Four of these centre a hand-turned ring on a drone's deck; the ring folds the rotor booms, and 40 guides are needed a year. Measured from the ring's axis and the deck's top, the ring has a bore of 200 mm radius, is 4 mm thick and lies 4 mm up, with screw ends of 4 mm diameter standing 0.8 mm out of its underside on a 211 mm radius; a tray lies over the guide at 8.4 mm. Each guide is located by two upright 8 mm spacers on a 189 mm radius, 5° each side of its middle, must carry the ring from below and take 290 N radially without grease in rain, and its ends, 9° each side of the middle, stop a tab that reaches inward from the ring to a 174 mm radius.

The ring slides dry and wet, so I choose acetal, which needs no grease and takes up little water. The running face has a radius of 199.95 mm, 0.05 mm under the ring's bore, so the ring stays centred and still turns by hand. Over about 60 mm of arc and 4 mm of height, 290 N is only 1.2 MPa.

A lip 3.8 mm high runs under the ring out to 207 mm. The screw ends begin at 209 mm, so they pass it with 2 mm to spare. The outer corners of the running face are rounded to 2 mm, so that the ring cannot catch on them. The end faces are radial and meet the tab flat.

Two 8.04 mm bores slide over the spacers. They are milled in the same set-up as the running face, because their distance from it sets the ring's play. The guide is then turned over and faced to 8.4 mm.

The model, in CadQuery:

```python
"""Ring guide."""

import math
import cadquery as cq

FIT = 0.04
END_PLAY = 0.4
PILLAR_D = 8
RING_IN = 200
RING_T = 4
RING_LIFT = 4
SHOE_HALF, SHOE_IN, SHOE_LIP, SHOE_BOLT_R, SHOE_BOLT_ANGLE = 9, 180, 207, 189, 5
SHOE_H = RING_LIFT + RING_T + END_PLAY
RING_PLAY = 0.05
SHOE_R = 2


def polar(r, angle):
    return r * math.cos(math.radians(angle)), r * math.sin(math.radians(angle))


def sector(r_in, r_out, start, end):
    middle = (start + end) / 2
    return (
        cq.Workplane("XY")
        .moveTo(*polar(r_in, start))
        .threePointArc(polar(r_in, middle), polar(r_in, end))
        .lineTo(*polar(r_out, end))
        .threePointArc(polar(r_out, middle), polar(r_out, start))
        .close()
    )


shoe = (
    sector(SHOE_IN, RING_IN - RING_PLAY, -SHOE_HALF, SHOE_HALF)
    .extrude(SHOE_H)
    .edges("|Z")
    .edges(">X")
    .fillet(SHOE_R)
)
lip = sector(SHOE_IN, SHOE_LIP, -SHOE_HALF, SHOE_HALF).extrude(RING_LIFT - 0.2)

result = (
    shoe.union(lip)
    .faces(">Z")
    .workplane(origin=(0, 0, SHOE_H))
    .pushPoints([polar(SHOE_BOLT_R, s * SHOE_BOLT_ANGLE) for s in (-1, 1)])
    .hole(PILLAR_D + FIT)
)
```
